A toothed belt brings the wrist's pitch drive to a hollow shaft in a robot's forearm; this is the pulley on that shaft. Distances run rearward from its front face.

The belt has a round-tooth profile of 5 mm pitch, is 9 wide and centred at 19.5. With 70 teeth and 95 mm between centres it must drive one to one. The motor's pulley stops it from wandering rearward; this one must stop it forward. A ball bearing, 25 × 37 × 7, carries the pulley from 3 to 10, and the part that holds the bearing's outer ring ends at 10.5.

The shaft's end, 18.98 mm with a 2 mm key, enters from the front and slides a little with heat. It also pulls out for repairs while the pulley stays. Torque 3 N·m, 4,180 rpm. The channel for the belt is 63 mm wide. 400 a year.

From the belt, 70 × 5 = 2 × 95 + 5z, so the pulley has 32 teeth and measures 49.8 mm over them. At 3 N·m the belt pulls with about 118 N.

I choose C45 rather than aluminium, because a key slides in the bore and a bearing sits on the hub. It is turned, then the teeth are milled and the keyway broached.

The hub is 25.006 mm for a firm fit in the bearing. A 28 mm shoulder at 10 mm and a snap ring in a groove at the front hold the inner ring, so the pulley stays put when the shaft is drawn out. One flange of 54 mm, from 12.5 to 14, guides the belt at the front and clears the bearing's holder by 2 mm. The toothed face is 11 mm wide for the 9 mm belt. The keyway runs the full 25 mm, so the key can slide and leave.

The model, in CadQuery:

```python
"""Pitch pulley."""

import math
import cadquery as cq

LEAD = 0.5  # lead-in chamfer
K5 = 0.006
KEY_W, KEY_PROUD = 2, 1  # DIN 6885; proud is the depth of the hub's keyway
MOTOR_X = 146  # the seat of the wrist's pitch motor
BELT_PITCH = 5
BELT_LAND = 0.57
PULLEY_TEETH, PULLEY_FACE, PULLEY_FLANGE, PULLEY_RIM, GROOVE_WIDTH, GROOVE_DEPTH = 32, 11, 54, 1.5, 3.3, 2.2
PULLEY_D = PULLEY_TEETH * BELT_PITCH / math.pi - 2 * BELT_LAND
BELT_REACH = 40  # from a motor's seat to the middle of its belt
BEARING_BORE, BEARING_WIDTH = 25, 7
TUBE_END_D, TUBE_REAR, TUBE_REAR_END = 19, 111, 26.5
FLOAT = 2
SNAP_GROOVE, SNAP_SLOT = 24.2, 1.3
SNAP_ROOM = 3

PITCH_PULLEY_X = TUBE_REAR - TUBE_REAR_END + FLOAT
PITCH_RIM = MOTOR_X - BELT_REACH - PULLEY_FACE / 2 - PULLEY_RIM - PITCH_PULLEY_X
PITCH_JOURNAL = SNAP_ROOM + BEARING_WIDTH
PITCH_PULLEY_LENGTH = PITCH_RIM + PULLEY_RIM + PULLEY_FACE

journal_r = (BEARING_BORE + K5) / 2
shoulder_r = (BEARING_BORE + 3) / 2
bore_r = TUBE_END_D / 2
teeth_z = PITCH_RIM + PULLEY_RIM

outside = [
    # A journal for a bearing, and the shoulder of its inner ring
    (journal_r - LEAD, 0),
    (journal_r, LEAD),
    (journal_r, PITCH_JOURNAL),
    (shoulder_r, PITCH_JOURNAL),
    (shoulder_r, PITCH_RIM),
    # The flange and the toothed rim
    (PULLEY_FLANGE / 2, PITCH_RIM),
    (PULLEY_FLANGE / 2, teeth_z),
    (PULLEY_D / 2, teeth_z),
    (PULLEY_D / 2, PITCH_PULLEY_LENGTH - LEAD),
    (PULLEY_D / 2 - LEAD, PITCH_PULLEY_LENGTH),
]
inside = [
    (bore_r + LEAD, 0),
    (bore_r, LEAD),
    (bore_r, PITCH_PULLEY_LENGTH - LEAD),
    (bore_r + LEAD, PITCH_PULLEY_LENGTH),
]

wheel = cq.Workplane("XZ").polyline(outside + inside[::-1]).close().revolve(360, (0, 0), (0, 1))

tooth_grooves = (
    cq.Workplane("XY", origin=(0, 0, teeth_z))
    .polarArray(PULLEY_D / 2, 0, 360, PULLEY_TEETH)
    .slot2D(2 * GROOVE_DEPTH, GROOVE_WIDTH)
    .extrude(20)
)

# A hub's keyway, toward +x
keyway = cq.Workplane("XY").box(bore_r + KEY_PROUD, KEY_W, PITCH_PULLEY_LENGTH, centered=(False, True, False))

# The snap ring's groove, with its floor at diameter SNAP_GROOVE
snap_groove = (
    cq.Workplane("XY", origin=(0, 0, SNAP_ROOM - SNAP_SLOT))
    .circle(SNAP_GROOVE / 2 + 3)
    .circle(SNAP_GROOVE / 2)
    .extrude(SNAP_SLOT)
)

result = wheel.cut(tooth_grooves).cut(keyway).cut(snap_groove)
```
